A gloved hand lifts this latch 3 mm out from the wall to free a photoresist pump's filter dock, then pulls the dock open by it with up to 50 N; 1,500 a year, near solvent. From the axis of a fixed post, with x across and z out from the wall, the latch drops into the post's notch (4.5 mm neck, 4.55 mm wide) in a 9 mm shank, must clear that shank when lifted, yet still catch its 13.5 mm head at the end of the swing, which raises it 0.8 mm more. It slides through a slot of 41.3 x 4.4 mm in a 1.5 mm bridge whose underside is z = 18.5, on 4 mm guides at x = ±25.5 that end at z = 6 in 5 mm screw heads, under 5 mm springs that reach from the bridge to z = 10; behind it are a bar 5 mm from its midplane and, from z = 6 to -4, two fingers 26.3 mm apart, and the port plate lies below z = -7.7.

One milled piece of UHMW-PE serves as handle, slide and catch. It runs dry on the steel guides, resists solvent and needs no mould at 1,500 a year.

The 4 mm tongue has an eye whose edge lies 2.35 mm from the post's axis, so it hooks 2.15 mm behind the shank. Lifted 3 mm, the edge stands at 5.35 mm: clear of the shank's 4.5 mm radius. The swing raises it to 6.1 mm, still behind the head's 6.75 mm. At 3 mm two shoulders meet the bridge and end the lift.

Pulled at one corner, a wide handle would cock and jam. The bridge's slot guides it at the handle, and two ribs behind the tongue run between the fingers with 0.3 mm of play.

A cross bar, 66 x 9.4 mm, has 4.3 mm bores for the guides and seats for springs and screw heads. The grip is a ribbed recess 0.8 mm deep. At full pull the handle bends at the bridge with 50 × 8.75/(41 × 4²/6) = 4 MPa.

The model, in build123d:

```python
"""Latch slide. Its origin lies on the post's axis, in the middle of the tongue."""

import math
from build123d import *

DOCK_X = -4
POST_Z = 102.5
POST_D = 9
POST_NOTCH = 4.5
BRACKET_T = 1.5
BRIDGE_Z = 122.5
LATCH_Y, LATCH_T, LATCH_LIFT, HANDLE_W, HANDLE_Z, TONGUE_W, TONGUE_Z = -10.5, 4, 3, 41, 135.5, 34, 96.5
BAR, BAR_Z0, BAR_Z1, GUIDE_PITCH, GUIDE_L = (66, 9.4), 107.5, 115, 51, 14
GRIP_Z, GRIP_H, GRIP_DEPTH, LATCH_BORE, LATCH_SEAT = HANDLE_Z - 7.25, 10.5, 0.8, 4.3, 5.5
RIB_SPAN = 26
RIB_W = 4.5
RIB_Y = -3
RIB_Z = 102
SPRING_L = 8.5
SPRING_Z = BRIDGE_Z - BRACKET_T - SPRING_L
LATCH_XS = [DOCK_X + s * GUIDE_PITCH / 2 for s in (-1, 1)]


def across(y):
    """A sketch plane in x and z at y; it extrudes toward -y, the way the dock is pulled open."""
    return Plane.XZ.offset(-y)


def patch(u0, u1, v0, v1, r=0, mode=Mode.ADD):
    """A rectangle by its edges."""
    with Locations(((u0 + u1) / 2, (v0 + v1) / 2)):
        if r:
            RectangleRounded(abs(u1 - u0), abs(v1 - v0), r, mode=mode)
        else:
            Rectangle(abs(u1 - u0), abs(v1 - v0), mode=mode)


def outline(*corners):
    """A face through corners (u, v) or (u, v, radius)."""
    with BuildSketch(mode=Mode.PRIVATE) as face:
        Polygon(*[c[:2] for c in corners], align=None)
        for u, v, r in (c for c in corners if len(c) == 3):
            fillet(face.vertices().sort_by_distance((u, v))[0], r)
    return face.face() if face.face().normal_at().Z > 0 else -face.face()


def both_sides(corners):
    """The corners of a right-hand half, and their mirror image."""
    return [*corners, *[(-u, *rest) for u, *rest in corners[::-1]]]


def rod(d, z0, z1, place=Location(), mode=Mode.ADD):
    with Locations(place * Pos(0, 0, (z0 + z1) / 2)):
        Cylinder(d / 2, abs(z1 - z0), mode=mode)


def slab(x0, x1, y0, y1, z0, z1, mode=Mode.ADD):
    with Locations(((x0 + x1) / 2, (y0 + y1) / 2, (z0 + z1) / 2)):
        Box(abs(x1 - x0), abs(y1 - y0), abs(z1 - z0), mode=mode)


bar0, bar1, tip, top = BAR_Z0 - POST_Z, BAR_Z1 - POST_Z, TONGUE_Z - POST_Z, HANDLE_Z - POST_Z
stop, half, r = BRIDGE_Z - BRACKET_T - LATCH_LIFT - POST_Z, HANDLE_W / 2, POST_D / 2 + 0.5
eye, flank = POST_NOTCH / 2 + 0.1 - r, math.radians(25)  # fully lifted, it clears the post's shank and still meets its head
side = [(BAR[0] / 2, bar0), (BAR[0] / 2, bar1), (half, bar1, 1.5), (half, stop), (half - 3, stop), (half - 3, bar1, 1.5)]
tangent = (r * math.cos(flank), eye + r * math.sin(flank))
mouth = tangent[0] + (tangent[1] - tip) * math.tan(flank)
with BuildPart() as latch:
    extrude(Plane.XZ * outline(*both_sides(side)), BAR[1] / 2, both=True)
    with BuildSketch(Plane.XZ):
        patch(-half, half, bar0, top, 0.5)
        patch(-TONGUE_W / 2, TONGUE_W / 2, tip, bar1, 0.8)
        with Locations((0, eye)):
            Circle(r, mode=Mode.SUBTRACT)
        add(outline((-mouth, tip), (mouth, tip), tangent, (-tangent[0], tangent[1])), mode=Mode.SUBTRACT)
    extrude(amount=LATCH_T / 2, both=True)
    for s in (-1, 1):
        slab(s * RIB_SPAN / 2, s * (RIB_SPAN / 2 - RIB_W), 0, RIB_Y - LATCH_Y, tip, RIB_Z - POST_Z)
    with BuildSketch(across(GRIP_DEPTH - LATCH_T / 2)):  # finger recess with three ribs
        with Locations((0, GRIP_Z - POST_Z)):
            Rectangle(HANDLE_W, GRIP_H)
            with GridLocations(0, 2.8, 1, 3):
                SlotOverall(34, 1.2, mode=Mode.SUBTRACT)
    extrude(amount=GRIP_DEPTH, mode=Mode.SUBTRACT)
    for x in LATCH_XS:
        place = Pos(x - DOCK_X, 0, -POST_Z)
        rod(LATCH_BORE, BAR_Z0, BAR_Z1, place, Mode.SUBTRACT)
        rod(LATCH_SEAT, BAR_Z0, BRIDGE_Z - GUIDE_L, place, Mode.SUBTRACT)
        rod(LATCH_SEAT, SPRING_Z, BAR_Z1, place, Mode.SUBTRACT)

result = latch.part
```
